Design the fitting that ends the port tail boom of a drone and carries the fin; 50 a year.

The datum is the boom's rear end, on its axis; y runs aft. The boom is a 40 mm tube, with a 2.4 pilot hole in its top at y -83 for a 2.9 tapping screw. The fin rises from it and leans 28° inboard. Its skins end 39.7 from the axis, with a chord from y -67 to y 187, about 25 thick, and are open below. The fin's spar, a 12 mm tube, crosses that end at y 17, slopes forward by 9° on its way down and stops 5.7 from the axis.

Two servo leads climb from the boom into the fin near y 57. A ventral fin is bonded under the fitting.

The air pushes sideways on the fin with 40 N, 200 mm from the axis. The fitting must not turn on the tube. It is the tail of the aircraft, so every gram counts.

A round sleeve, a leaning fin stub and a swept socket meet here at odd angles. Printing in PA12 powder makes them in one piece, hollow, with no tool.

The sleeve holds 95 of the tube in a bore of 40.3. It is 45 outside, so its wall is about 2.4. It is bonded to the tube, and a screw through a hole near the front edge clocks it there. Behind the tube it tapers to a blunt tip and is hollow, mostly with 2 mm walls.

The stub continues the fin's own section, and a spigot enters the open skins by 11.5. The spar sits in a 12.3 bore about 46 long, inside a solid boss. The fin's moment is 40 N x 0.2 m = 8 N m; over that length it presses with 6 x 8,000 / (12 x 46²) = 1.9 MPa, which is little for nylon.

The same moment twists the sleeve on the tube. The glue takes it, with 8,000 / (20 x π x 40 x 95) = 0.03 MPa. The screw alone would not do: it would press on the 1.85 of nylon under its head with 8,000 / 20 / (2.9 x 1.85) = 75 MPa, more than nylon bears.

A 12 mm passage beside the boss takes the leads.

The part in build123d (millimetres):

```python
"""Port tail cone."""

import math
from functools import cache
from typing import NamedTuple
from build123d import *

BOND = 0.15  # glue line
SEAM = 0.3  # gap between neighbouring shells
THIN_PLY = 4
FLAP, HEEL, TRAILING_EDGE = 55, 8, 0.8  # chord behind the hinge line; half thickness there and at the edge
SKIN, SKIN_END = 1, 6  # the skins end this far ahead of the hinge line
REAR_SPAR_AT = 10  # its aft face, ahead of the hinge line
BOOM_X = 790
BOOM_Z = 478
TAIL_Z = 838
FIN_CANT = 28
CORNER_R = 50
CORNER_RUN = 15
FIN_STUB = 40
CORNER_TANGENT = CORNER_R * math.tan(math.radians(90 - FIN_CANT) / 2)
FIN_REACH = (TAIL_Z - BOOM_Z) / math.cos(math.radians(FIN_CANT)) - CORNER_TANGENT - CORNER_RUN  # from the fin's top to the boom's axis


class Panel(NamedTuple):
    """A straight-tapered lifting surface. Each pair holds at its two ends."""
    x: tuple
    nose: tuple
    hinge: tuple
    thick: tuple
    camber: float = 0
    heel: tuple = (HEEL, HEEL)


FIN = Panel((0, round(FIN_REACH) - FIN_STUB), (2373, 2268), (2502, 2467), (0.135, 0.1))
SPIGOT, SPIGOT_WALL = 12, 1.2
TAIL_SPAR_D = 12
FIN_SPAR = (TAIL_SPAR_D, 1, (2405, 0), (2352, 0))
FIN_SPAR_OUT = (20, 34)
TAIL_BOOM_D = 40
CONE_SCREW = 2252
TAIL_CONE = (2240, 2335, 2380, 2528, 22.5)  # front, end of the boom, start of the taper, tip, radius


def between(pair, share):
    return pair[0] + (pair[1] - pair[0]) * share


def spline(points):
    return Edge.make_spline(points, parameters=[float(k) for k in range(len(points))])


def closed(*edges):
    """The face that these edges bound, with a straight line wherever one doesn't reach the next."""
    ring = []
    for edge, following in zip(edges, edges[1:] + edges[:1]):
        ring.append(edge)
        if (edge @ 1 - following @ 0).length > 1e-5:
            ring.append(Edge.make_line(edge @ 1, following @ 0))
    return Face(Wire(ring))


def lofted(sections, ruled=False):
    return Solid.make_loft([section.outer_wire() for section in sections], ruled)


def rod(d, start, end):
    start, end = Vector(start), Vector(end)
    return Solid.make_cylinder(d / 2, (end - start).length, Plane(start, z_dir=end - start))


def block(x, y, z):
    return Solid.make_box(x[1] - x[0], y[1] - y[0], z[1] - z[0], Plane((x[0], y[0], z[0])))


def point(place, x=0, y=0, z=0):
    return (place * Pos(x, y, z)).position


def aerofoil(chord, thick, camber, heel, side, inset, stop):
    """(y, z) along the upper (side 1) or lower surface, from the leading edge to stop ahead of the trailing edge. z = 0 runs from the nose to the hinge line."""
    box, count = chord - FLAP, 14

    def naca(y):
        s = y / chord
        return 5 * thick * chord * (0.2969 * s ** 0.5 - 0.126 * s - 0.3516 * s ** 2 + 0.2843 * s ** 3 - 0.1015 * s ** 4)

    def point(t):
        y = (chord - stop) * t * t
        if y > box:
            return Vector(y, -4 * camber * (y - box) + side * between((heel, TRAILING_EDGE), (y - box) / FLAP))
        half = naca(y) + (heel - naca(box)) * (y / box) ** 3
        return Vector(y + 0.06 * half * (1 - t) ** 2, 4 * camber * y * (1 - y / box) + side * half)  # with draft at the nose

    points = [(inset, 0)]
    for k in range(1, count + 1):
        here, way = point(k / count), (point(k / count) - point(k / count - 1e-4)).normalized()
        points.append((here.X + side * inset * way.Y, here.Y - side * inset * way.X) if k < count else (here.X, here.Y - side * inset / way.X))
    return points


def share(panel, x):
    return (x - panel.x[0]) / (panel.x[1] - panel.x[0])


def surface(panel, x, side, inset=0, stop=FLAP + SKIN_END):
    """Points along one surface of a panel at x."""
    ends = [[Vector(panel.x[k], panel.nose[k] + y, z) for y, z in
             aerofoil(panel.hinge[k] + FLAP - panel.nose[k], panel.thick[k], panel.camber, panel.heel[k], side, inset, stop)] for k in (0, 1)]
    return [between(pair, share(panel, x)) for pair in zip(*ends)]


def wing_section(panel, x, inset=0, stop=0):
    return closed(spline(surface(panel, x, 1, inset, stop)), spline(surface(panel, x, -1, inset, stop)[::-1]))


def spar_point(panel, spar, x):
    return between((Vector(panel.x[0], *spar[2]), Vector(panel.x[1], *spar[3])), share(panel, x))


FIN_AT = Pos(BOOM_X, 0, BOOM_Z) * Rot(0, 90 - FIN_CANT, 0) * Pos(-FIN_REACH, 0, 0)  # x runs down the fin
SPIGOT_INSET, SPIGOT_STOP = SKIN + BOND + 0.05, FLAP + REAR_SPAR_AT + THIN_PLY + 3
ROOM_INSET, ROOM_STOP = SPIGOT_INSET + SPIGOT_WALL, SPIGOT_STOP + 2
FITTING_WALL, FITTING_STOP, FITTING_END = 1.6, 30, 3  # below its spigot the stub is thinner, and hollow to this far from its trailing edge; its end walls


def hollow(panel, wall):
    """The smaller panel that is the room inside a printed one."""
    chords = [hinge + FLAP - nose for nose, hinge in zip(panel.nose, panel.hinge)]
    return panel._replace(nose=tuple(y + 2.2 * wall for y in panel.nose), heel=tuple(h - 1.3 * wall for h in panel.heel),
                          thick=tuple((t * c - 2.1 * wall) / (c - 2.2 * wall) for t, c in zip(panel.thick, chords)))


def spigot(panel, start, end, at=Pos(), inset=SPIGOT_INSET):
    """What enters the open end of a panel."""
    return lofted([wing_section(panel, x, inset, SPIGOT_STOP) for x in (start, end)], True).moved(at)


def fin_spar_rod(d, start, end, at):
    return rod(d, spar_point(FIN, FIN_SPAR, start), spar_point(FIN, FIN_SPAR, end)).moved(at)


FIN_FROM_BOOM = Pos(-BOOM_X, 0, -BOOM_Z) * FIN_AT
CONE_SCREW_SEAT = TAIL_CONE[4] - 0.5


@cache
def tail_cone_body(inset=0, start=TAIL_CONE[0]):
    _, _, taper, tip, r = TAIL_CONE
    r, tip = r - inset, tip - 9 * inset * (inset > 0)
    with BuildPart() as part:
        with BuildSketch():
            with BuildLine():
                Polyline((r, taper), (r, start + 12 * (inset == 0) + 1), (r - 1.2 * (inset == 0), start), (0, start), (0, tip), (3.5 - min(inset, 0), tip))
                Bezier((3.5 - min(inset, 0), tip), (0.7 * r, between((taper, tip), 0.65)), (r, between((taper, tip), 0.3)), (r, taper))
            make_face()
        revolve(axis=Axis.Y)
    return part.part


@cache
def make_port_tail_cone():
    """Ends the boom and carries the fin. The boom's axis is x = z = 0, with x outboard and z up; y is counted from the aircraft's nose, so the boom ends at y = 2335."""
    start, boom_end, _, _, r = TAIL_CONE
    root = FIN.x[1]
    boss = block((root - SPIGOT, FIN_REACH), (FIN_SPAR[3][0] - 15, FIN_SPAR[3][0] + 11), (-14, 14)).moved(FIN_FROM_BOOM)
    fin_room = lofted([wing_section(hollow(FIN, ROOM_INSET), x, 0, ROOM_STOP) for x in (root - SPIGOT - 1, FIN_REACH - r - 1)], True).moved(FIN_FROM_BOOM)
    wide_room = lofted([wing_section(hollow(FIN, FITTING_WALL), x, 0, FITTING_STOP) for x in (root + FITTING_END, FIN_REACH - r - 2)], True).moved(FIN_FROM_BOOM)
    cone, cone_rooms = tail_cone_body(), [tail_cone_body(3.5, boom_end), tail_cone_body(2, boom_end + FITTING_END)]
    with BuildPart() as part:
        add(cone)
        add(lofted([wing_section(FIN, x) for x in (root + SEAM, FIN_REACH - 1)], True).moved(FIN_FROM_BOOM))
        add(spigot(FIN, root - SPIGOT + 0.5, root + 2, FIN_FROM_BOOM))
        for room in (fin_room, wide_room, *cone_rooms):
            add(room.cut(boss), mode=Mode.SUBTRACT)
        add(rod(TAIL_BOOM_D + 0.3, (0, start - 1, 0), (0, boom_end, 0)), mode=Mode.SUBTRACT)
        add(fin_spar_rod(FIN_SPAR[0] + 0.3, root - SPIGOT - 2, root + FIN_SPAR_OUT[1] + 0.5, FIN_FROM_BOOM), mode=Mode.SUBTRACT)
        add(rod(12, (root, 2392, 0), (FIN_REACH, 2392, 0)).moved(FIN_FROM_BOOM), mode=Mode.SUBTRACT)  # servo leads
        add([rod(3, (0, CONE_SCREW, 0), (0, CONE_SCREW, r)), rod(6.5, (0, CONE_SCREW, CONE_SCREW_SEAT), (0, CONE_SCREW, r + 1))], mode=Mode.SUBTRACT)
    return part.part


result = make_port_tail_cone()
```
